- The inner half shell of a toy robot's left foot. It encloses a wheel drive and carries the ankle.
- Datum: the ankle axis at the seam between the halves, 57 mm above the floor.
- Ankle: a leg post of about 8.6 mm passes through, ±12°. Its play should stay near 0.2 mm.
- A 3 mm thick link swings on a 5.4 mm post, 19 mm behind at the same height, centred on the seam.
- The outer half's posts, with 2.1 mm holes: that one, ending 2.5 inboard of the seam; 40 ahead and 14.5 above the floor, 0.8 inboard; 9 ahead and 37.5 up, 3 outboard; 51 behind and 34.5 up, 6 outboard.
- Front rollers: 10 mm across, reaching 4.4 to each side of the seam, on a 2 mm pin, 18 long, 38 ahead and 5 above the floor.
- Drive unit: a sole plate from 32.3 ahead to 62.1 behind, 30 mm wide from the seam, with a rail to 33.5, 5.3 to 6.8 above the floor, from 8 ahead to 47 behind. Its 30 mm wheels turn 45 behind and 15 above the floor, and their axle reaches 27 from the seam.
- The motor's two 1 mm wires come in at the seam behind the link, 30 behind and 62 above the floor.
- The other foot's space begins 43 mm inboard.
- 5.4 N of weight, 70 N pulls. 100,000 a year.

Everything in the foot is dropped into one half and trapped by the other, so this half is mostly a lid with bearings. It is an ABS moulding with 2 mm walls, drawn inboard.

The ankle hole is 8.85 mm, a close fit, because ankle play makes the robot lean. Four wells receive the outer posts, with the screw heads on the inner side. The toe's well breaks out through a sloping face, so I give it an elliptical mouth that leaves a blunt edge. The well at the link's pivot ends 1.7 mm from the seam and guides one face of the link.

No screws hold the drive in the foot. Its rail lies between the foot's floor, about 5.2 mm up, and two short shelves at 6.95. A 4.4 mm boss seats half the roller pin in a 2.05 mm hole, inside a pocket in the toe.

The widest trim reaches 41 mm from the seam, 2 mm short of the limit.

The part in FreeCAD (millimetres):

```python
"""Left foot inner. The ankle axis meets the seam at (43, -7, 57): X points outboard, Y to the back, and Z up from the floor."""

import math
import FreeCAD as App
import Part
from FreeCAD import Vector

WALL = 2
PIN_DRAFT = math.tan(math.radians(0.6))  # bosses and wells
SHUT_OFF = math.tan(math.radians(3.2))  # the sides of notches, beside which the halves of a mould shut on each other
BEVEL = 0.7  # the slope of a raised panel's edge
CLEAR_D = 2.9
BOSS_D, WELL_D, WELL_WALL, WELL_FLOOR, SPIGOT = 5.4, 5.8, 1.2, 1.8, 0.8
X, Y, Z = Vector(1, 0, 0), Vector(0, 1, 0), Vector(0, 0, 1)
SEAM_X = 43  # of leg and foot, in one plane
HIP_Y = -7
ANKLE_Z = 57
LINK_Y = 12
IDLER_Y = -45
IDLER_D = 10
SOLE_Z, FOOT_TOP = 2.5, 44
FOOT = [(0, [(-46, SOLE_Z), (60, SOLE_Z), (60.5, 12), (54, FOOT_TOP - 1), (-16, FOOT_TOP), (-43, 22), (-46.5, 12)]), (21, [(-44, 3), (-44.5, 12), (-41, 21), (58.5, 3), (58.8, 12)]),
        (30, [(-10, 43), (47, 42)]), (32, [(-33, 3.2), (-33.5, 14), (-28, 24), (52, 3.2), (52, 22)]), (37.5, [(-16, 3.3), (42, 3.3), (-17, 21), (40, 21)])]
TOE = [(0, [(-52, SOLE_Z), (-52.5, 12), (-47, 25), (-30, 35.5), (-18, 35.5), (-18, SOLE_Z)]), (6, [(-52, 12.5), (-46.5, 24.6)]), (19, [(-49, 3.1), (-49.5, 11), (-43, 25), (-28, 35), (-19, 35), (-19, 3.1)])]
INSTEP = [(0, [(-27, 30), (-26, 39), (-20, 47), (-8, 47), (-8, 30)]), (21, [(-20, 31), (-20, 40), (-15, 45), (-9, 45), (-9, 31)])]
ANKLE_R, ANKLE_HALF = 9, 12
ANKLE_BLOCK = [(0, [(1, 35), (36.5, 35), (33, 56), (18, 65), (3, 65)]), (18, [(2, 36), (35.5, 36), (32, 55.5), (17.5, 64.3), (4, 64.3)])]
FOOT_DISC = (-5, 18, 8, 41)
FOOT_PANELS = [[(2, 21), (5, 18), (15, 22), (13, 37), (9, 37), (10, 25)], [(20, 26), (36, 16), (39, 19), (26, 29), (24, 35), (20, 35)], [(3, 7), (44, 7), (44, 10), (3, 12)], [(-24, 11), (-19, 11), (-19, 16), (-24, 16)],
               [(17, 15), (19.5, 12), (23.5, 12), (26, 15), (23.5, 18), (19.5, 18)], *([(43, z), (50, z), (50, z + 2), (43, z + 2)] for z in (12, 15.5, 19))]
HEEL_PLATE, HEEL_STEP = [(0, 8), (12, 9), (11, 16), (5, 34), (0, 37)], [(0, 14), (19.5, 15), (18, 30), (14, 39), (0, 40)]
FOOT_SCREWS = [(LINK_Y, ANKLE_Z, SEAM_X - 2.5), (-47, 14.5, SEAM_X - SPIGOT), (-16, 37.5, SEAM_X + 3), (44, 34.5, SEAM_X + 6)]  # the first is the link's pivot
TOE_MOUTH, TOE_MOUTH_TILT = (6.5, 19.5), 24  # from and to, from the seam: its well comes out through the toe's sloping face with a blunt edge
PIN_SEAT_D = 2.05
PIN_BOSS_D = 4.4
ANKLE_HOLE_D = 8.85
IDLER_X = 4.4
IDLER_PIN_L = 18
SOLE = [(0, -39.3), (19, -38.5), (30, -22), (30, 48), (24, 54), (0, 55.1)]
RAIL_Y = (-15, 40)
RAIL_Z = (5.3, 6.8)


def inboard(depth):
    """The x at a distance from the seam."""
    return SEAM_X - depth


def spot(axis, level, u, v):
    """A point at that level on an axis; (u, v) is (y, z) across X, (x, z) across Y and (x, y) across Z."""
    return Vector(level, u, v) if axis.x else Vector(u, level, v) if axis.y else Vector(u, v, level)


def polygon(points):
    return Part.Face(Part.makePolygon([*points, points[0]]))


def sewn(faces):
    """The solid within a closed set of faces."""
    shape = Part.makeCompound(faces)
    shape.sewShape()
    return Part.makeSolid(shape.Shells[0])


def post(at, tip, root, d, draft=PIN_DRAFT):
    """A drafted boss, or core pin, along X that has diameter d at its tip."""
    length = abs(root - tip)
    return Part.makeCone(d / 2, d / 2 + draft * length, length, Vector(tip, *at), X * (root - tip))


def facet_planes(points):
    planes = {}
    for i, a in enumerate(points):
        for j, b in enumerate(points[:i]):
            for c in points[:j]:
                normal = (b - a).cross(c - a)
                size = normal.Length
                if size > 1e-6:
                    for way in (1, -1):
                        n = normal * (way / size)
                        d = n.dot(a)
                        if all(n.dot(p) < d + 1e-7 for p in points):
                            planes[round(n.x, 6), round(n.y, 6), round(n.z, 6)] = (n, d)
    return list(planes.values())


def faceted(layers, grow=0):
    """The convex armour plate over the corners of its layers, with every facet but the first layer moved out by grow. A room (grow < 0) runs past the first layer."""
    points = [Vector(level, y, z) for level, outline in layers for y, z in outline]
    base = X * math.copysign(1, layers[0][0] - layers[-1][0])
    planes = [(n, d + (grow if n.dot(base) < 0.999999 else 0.5 * (grow < 0))) for n, d in facet_planes(points)]
    faces = []
    for n, d in planes:
        u = n.cross(Y if abs(n.x) > 0.5 else X).normalize()
        v = n.cross(u)
        ring = [n * d + u * i + v * j for i, j in ((-999, -999), (999, -999), (999, 999), (-999, 999))]
        for m, e in planes:
            if m is n:
                continue
            out = [m.dot(p) - e for p in ring]
            kept = []
            for p, q, s, t in zip(ring, ring[1:] + ring[:1], out, out[1:] + out[:1]):
                if s <= 1e-8:
                    kept.append(p)
                if min(s, t) < -1e-8 and max(s, t) > 1e-8:
                    kept.append(p + (q - p) * (s / (s - t)))
            ring = kept
        ring = [p for p, q in zip(ring, ring[1:] + ring[:1]) if (q - p).Length > 1e-6]
        if len(ring) > 2:
            faces.append(polygon(ring))
    return sewn(faces)


def corners(u, v, inset=0):
    (u0, u1), (v0, v1) = sorted(u), sorted(v)
    return [(u0 + inset, v0 + inset), (u1 - inset, v0 + inset), (u1 - inset, v1 - inset), (u0 + inset, v1 - inset)]


def rib(u, v, tip, root, draft=PIN_DRAFT):
    """A drafted block, or pocket, that measures u by v at its tip."""
    return faceted([(root, corners(u, v, -draft * abs(root - tip))), (tip, corners(u, v))])


def armour(layers, grow=0):
    """A faceted part of a shell's skin, or the room within it, with every corner rounded by half its wall."""
    layers = [(inboard(depth), outline) for depth, outline in layers]
    if grow == -WALL:
        return faceted(layers, -1.5 * WALL).makeOffsetShape(WALL / 2, 1e-4, inter=True)
    return faceted(layers, grow)


def stud(at, base, top, r, top_r, grow=0):
    """A round, tapered swelling along X, grown by grow."""
    slope = (r - top_r) / (base - top)
    wider, start, end = grow * math.hypot(1, slope), base + 0.5 * (grow < 0), top - grow
    return Part.makeCone(r + wider, top_r + wider - grow * slope, start - end, Vector(start, *at), Vector(-1, 0, 0))


def inward(outline, seam=None):
    """For each corner, the move that draws its two sides in by 1. A side that lies on the seam stays."""
    sides = list(zip(outline, outline[1:] + outline[:1]))
    turn = math.copysign(1, sum(p[0] * q[1] - p[1] * q[0] for p, q in sides))
    normals = [(turn * (p[1] - q[1]) / math.dist(p, q), turn * (q[0] - p[0]) / math.dist(p, q), not p[0] == q[0] == seam) for p, q in sides]
    moves = []
    for (a, b, s), (c, d, t) in zip(normals[-1:] + normals, normals):
        u, v = ((s * d - t * b) / (a * d - b * c), (t * a - s * c) / (a * d - b * c)) if abs(a * d - b * c) > 1e-6 else (a * s, b * s)
        moves.append(tuple(k / max(math.hypot(u, v) / 2, 1) for k in (u, v)))
    return moves


def bevelled(axis, outline, a, b, skin, seam):
    """An outline drawn along an axis from a to b, whose sides lean in where they come through the skin."""
    way, sides = math.copysign(1, b - a), list(zip(outline, outline[1:] + outline[:1]))
    width = abs(sum(p[0] * q[1] - p[1] * q[0] for p, q in sides)) / sum(math.dist(*side) for side in sides)
    lean = BEVEL * min(1, width / 2.2, min(math.dist(*side) for side in sides) / 2)
    centre = [sum(k) / len(outline) for k in zip(*outline)]

    def corner(p, move):
        u, v = (c + 0.05 * m + 0.01 * (o - c) for c, m, o in zip(p, move, centre))
        ray = Part.makeLine(spot(axis, a, u, v), spot(axis, b, u, v))
        return p, move, max([way * a + 3.5, *(way * q.Point.dot(axis) for q in skin.common(ray).Vertexes)])

    def follow(p, q, splits=2):
        """More corners where the skin bulges between two."""
        if not splits or math.dist(p[0], q[0]) < 5:
            return [p]
        middle = corner(*([(i + j) / 2 for i, j in zip(p[k], q[k])] for k in (0, 1)))
        return follow(p, middle, splits - 1) + follow(middle, q, splits - 1) if abs(middle[2] - (p[2] + q[2]) / 2) > 0.5 else [p]

    def at(rise, level=None):
        return [spot(axis, way * (top + rise) if level is None else level, *(c + lean * (rise + 0.5) * m for c, m in zip(p, move))) for p, move, top in ring]

    ring = [corner(p, move) for p, move in zip(outline, inward(outline, seam))]
    ring = [c for p, q in zip(ring, ring[1:] + ring[:1]) for c in follow(p, q)]
    rings = [at(-2.4, a), at(-2.4), at(0.8), at(0.8, b)]
    faces = [rings[0], rings[-1]]
    for low, high in zip(rings, rings[1:]):
        for p, q, r, s in zip(low, low[1:] + low[:1], high[1:] + high[:1], high):
            flat = abs((q - p).cross(s - p).normalize().dot(r - p)) < 1e-8
            faces += [[p, q, r, s]] if flat else [[p, q, r], [p, r, s]]
    return sewn([polygon(points) for points in faces])


def panels(axis, outlines, a, b, skin, seam=None):
    """Raised panels with bevelled edges: outlines drawn along an axis from a to b, as far as a grown body reaches."""
    return [skin.common(bevelled(axis, outline, a, b, skin, seam)) for outline in outlines]


def foot_form(grow=0):
    y, z, r, reach = FOOT_DISC
    neck = [(0, corners((HIP_Y - 7, 10), (38, ANKLE_Z))), (ANKLE_HALF - 0.5, corners((HIP_Y - 7, 10), (38, ANKLE_Z), 0.3))]
    first, *rest = [armour(layers, grow) for layers in (FOOT, TOE, INSTEP, ANKLE_BLOCK, neck)]
    return first.multiFuse(rest + [stud((HIP_Y, ANKLE_Z), SEAM_X, inboard(ANKLE_HALF), ANKLE_R, ANKLE_R - 0.3, grow),
                                   stud((y, z), inboard(28), inboard(reach - 1.5), r + 0.6, r - 0.4, grow)])


def well_bosses(screws):
    return [post(at, level + SPIGOT, level - 70, WELL_D + 2 * WELL_WALL) for *at, level in screws]


def wells(screws):
    """The well for the head, the clear hole, and the recess in which the other half's boss locates."""
    profile = [(0, -SPIGOT), (BOSS_D / 2 + 0.3, -SPIGOT), (BOSS_D / 2 + 0.1, 0), (CLEAR_D / 2, 0), (CLEAR_D / 2, WELL_FLOOR), (WELL_D / 2, WELL_FLOOR), (WELL_D / 2 + 70 * PIN_DRAFT, WELL_FLOOR + 70), (0, WELL_FLOOR + 70)]
    return [polygon([Vector(level - h, y + r, z) for r, h in profile]).revolve(Vector(0, y, z), X, 360) for y, z, level in screws]


def hollow(part, room, inside):
    """Hollows the half shell, leaving the bosses and ribs inside it, also where they reach over the seam."""
    beyond = Part.makeBox(20, 200, 200, Vector(SEAM_X, -100, -100))
    return part.fuse(beyond).cut(beyond.fuse(room).cut(inside))


def foot_notches():
    """The opening for the sole plate with the idlers' pocket in the toe, and the slot for the link and the wires."""
    opening = [Vector(inboard(x + 0.2 if x else -1), y + math.copysign(0.2 + (0.3 if x == 0 else 0), y), 0) for x, y in SOLE]
    start, end, height = inboard(IDLER_X + 0.7), SEAM_X + 1, RAIL_Z[0] + 0.3
    pocket = [post((IDLER_Y, IDLER_D / 2), start, end, IDLER_D + 0.6, SHUT_OFF), Part.makeBox(end - start, IDLER_D, height, Vector(start, IDLER_Y, 0))]
    slot = [(LINK_Y - 6, 70), (LINK_Y - 6, ANKLE_Z + 5), (LINK_Y + 5.5, ANKLE_Z + 5), (LINK_Y + 15, ANKLE_Z - 3), (LINK_Y + 15, 70)]
    return polygon(opening).extrude(Z * height).multiFuse(pocket), polygon([Vector(inboard(2.4), y, z) for y, z in slot]).extrude(X * 3.4)


def toe_mouth():
    (y, z, _), (start, end) = FOOT_SCREWS[1], TOE_MOUTH
    centre = Vector(inboard(end), y, z)
    way = App.Rotation(X, -TOE_MOUTH_TILT).multVec(Vector(0, -1, 0))
    ellipse = Part.Ellipse(centre + X * (end - start), centre + way.cross(X) * (WELL_D / 2), centre)
    return Part.Face(Part.Wire(ellipse.toShape())).extrude(way * WELL_D)


def make_left_foot_inner():
    y, z, r, reach = FOOT_DISC
    heel_plate, heel_step = ([(inboard(dx), h) for dx, h in outline] for outline in (HEEL_PLATE, HEEL_STEP))
    part = foot_form().removeSplitter()
    part = part.multiFuse(panels(X, FOOT_PANELS, inboard(20), inboard(50), foot_form(1.2))).removeSplitter()
    part = part.multiFuse([stud((y, z), inboard(reach - 2), inboard(reach), 4.5, 3), *panels(Y, [heel_plate], 45, 70, foot_form(1.3), SEAM_X)]).removeSplitter()
    part = part.multiFuse(panels(Y, [heel_step], 45, 70, foot_form(0.6), SEAM_X)).removeSplitter()

    shelves = [rib(span, (RAIL_Z[1] + 0.15, RAIL_Z[1] + 1.5), inboard(31), inboard(45)) for span in ((RAIL_Y[0] + 17, RAIL_Y[0] + 27), (RAIL_Y[1] - 10, RAIL_Y[1]))]
    idler_boss = post((IDLER_Y, IDLER_D / 2), inboard(IDLER_X + 0.3), inboard(45), PIN_BOSS_D)
    opening, slot = foot_notches()
    part = part.cut([opening.cut(idler_boss), slot])
    part = hollow(part, foot_form(-WALL), [*well_bosses(FOOT_SCREWS), *shelves, idler_boss])
    part = part.cut([*wells(FOOT_SCREWS), toe_mouth()])

    pin_seat = Part.makeCylinder(PIN_SEAT_D / 2, IDLER_PIN_L / 2 + 0.2, Vector(SEAM_X, IDLER_Y, IDLER_D / 2), Vector(-1, 0, 0))
    ankle_hole = Part.makeCylinder(ANKLE_HOLE_D / 2, ANKLE_HALF + 1, Vector(SEAM_X, HIP_Y, ANKLE_Z), Vector(-1, 0, 0))
    return part.cut([pin_seat, ankle_hole]).removeSplitter()


result = make_left_foot_inner()
Part.show(result)
```
